Design the seal for a small balance piston inside a water valve. Above the seal is inlet water, up to 16 bar; below it is the lower outlet pressure.

The piston is 22.0 mm across and has a groove 5 mm wide with a 16.3 mm floor. It moves 4.4 mm in a moulded plastic cup, whose bore varies from 22.4 to 22.6 mm over the seal's path. Once a year the cup is pulled off downwards for cleaning and pushed back on.

Friction matters more than anything: each 11 N of drag shifts the valve's outlet pressure by 0.1 bar. The seal has to be slipped over the piston's end. Drinking water, 5 to 40 °C; 100,000 a year.

An O-ring needs a steady squeeze to seal at all, and that squeeze rubs at every pressure. A U-shaped lip seal touches lightly and lets the water press its lips outwards. The open side faces up, towards the inlet.

EPDM suits water and stretches over the 22 mm piston into the groove. The lips measure 23.3 mm outside and 15.5 mm inside when free, so they bear by about 0.4 mm on the cup and on the groove floor, enough to follow the cup's taper. Their ends are blunt, which compression moulding can fill.

The heel is 1.8 mm thick. Its lower edge is 22.3 mm across, just under the cup's bore, and from there the outside flares to the lip. At 4 mm high the ring has 1 mm of room in its groove.

Pressure still adds drag: an estimated 0.3 bar of shift at 16 bar, to be tested.

The part in CadQuery (millimetres):

```python
"""Grooved ring. A U-section whose lips face the inlet pressure, drawn unsqueezed."""

import cadquery as cq

SEAT_R = 11.25
CUP_R = SEAT_R  # mean radius of the cup's bore; the valve's seat has the same bore
GROOVE_R = CUP_R - 3.1

# (r, z) corners
points = [(GROOVE_R, 0), (CUP_R - 0.1, 0), (CUP_R + 0.4, 3.6), (CUP_R - 0.5, 4), (CUP_R - 1.15, 1.8), (GROOVE_R + 1.15, 1.8), (GROOVE_R + 0.5, 4), (GROOVE_R - 0.4, 3.6)]

result = cq.Workplane("XZ").polyline(points).close().revolve(360, (0, 0, 0), (0, 1, 0))
```
